- Leads spray liquid upward from a manifold under a boom plate to a valve on top of it.
- Datum: axis of the lower port. The upper port is 30 mm above, and both face the same way.
- Each port takes a tube spigot, 6.9 mm across and 2.5 mm long, joined by silver solder.
- The riser passes the edge of the boom plate in a round notch of 6.5 mm radius.
- On the side away from the ports, the robot's hull comes within 6.4 mm of the riser's axis, level with a point 8 mm below the datum, when the boom is at its lowest.
- Up to 6 bar; 0.6 l/min of pesticide or fertiliser solution.
- 150 a year.

Two side ports on a common channel could be a bent tube, but a 30 mm rise leaves little room for two bends. A straight turned bar with a drilled core does it in less space.

The bar is 11 mm across and the bore 6 mm, so the wall is 2.5 mm, exactly the spigot's length. Above and below the spigot the solder joint gets the full wall, and the spigot doesn't stand into the flow. It also leaves 1 mm to the notch and 0.9 mm to the hull. Pressure is no issue: 0.6 MPa x 3 / 2.5 is under 1 MPa in the wall.

The bore is drilled from below, 41 mm deep, and stops short of the top. Only the lower end then needs a plug, which has 4.5 mm of bore below the port. Both ports are drilled to 7 mm in one jig, so they line up.

304 resists the liquids and takes silver solder.

The part in FreeCAD (millimetres):

```python
"""Riser."""

import FreeCAD as App
import Part
from FreeCAD import Vector

BOOM_Z = 241
VALVE_PORT_Z = 10
MANIFOLD_Z = 221
RISER_D = 11
RISER_RISE = BOOM_Z + VALVE_PORT_Z - MANIFOLD_Z
RISER_ENDS = (8, 6.5)
RISER_BORE = 6
SPIGOT_HOLE = 7
BREAK = 0.5


def outline(points):
    """A closed face through points, on the XZ plane."""
    corners = [Vector(x, 0, z) for x, z in points]
    return Part.Face(Part.makePolygon(corners + corners[:1]))


def twist_drill(at, way, d, deep):
    """The cutter of a blind hole that ends in the drill's point; way points into the part."""
    clear = 1  # starts outside the part
    shank = Part.makeCylinder(d / 2, deep + clear, at - way * clear, way)
    point = Part.makeCone(d / 2, 0, 0.3 * d, at + way * deep, way)
    return shank.fuse(point)


RISER_DEEP = RISER_ENDS[0] + RISER_RISE + 3  # drilled from below


def make_riser():
    """z = 0 is its lower port; both ports face -x."""
    riser = outline([
        (RISER_BORE / 2, -RISER_ENDS[0]),
        (RISER_D / 2, -RISER_ENDS[0]),
        (RISER_D / 2, RISER_RISE + RISER_ENDS[1] - BREAK),
        (RISER_D / 2 - BREAK, RISER_RISE + RISER_ENDS[1]),
        (0, RISER_RISE + RISER_ENDS[1]),
        (0, RISER_DEEP - RISER_ENDS[0] + 0.3 * RISER_BORE),
        (RISER_BORE / 2, RISER_DEEP - RISER_ENDS[0]),
    ]).revolve(Vector(0, 0, 0), Vector(0, 0, 1), 360)
    for z in (0, RISER_RISE):
        riser = riser.cut(twist_drill(Vector(-RISER_D / 2, 0, z), Vector(1, 0, 0), SPIGOT_HOLE, RISER_D / 2))
    return riser.removeSplitter()


result = make_riser()
Part.show(result)
```
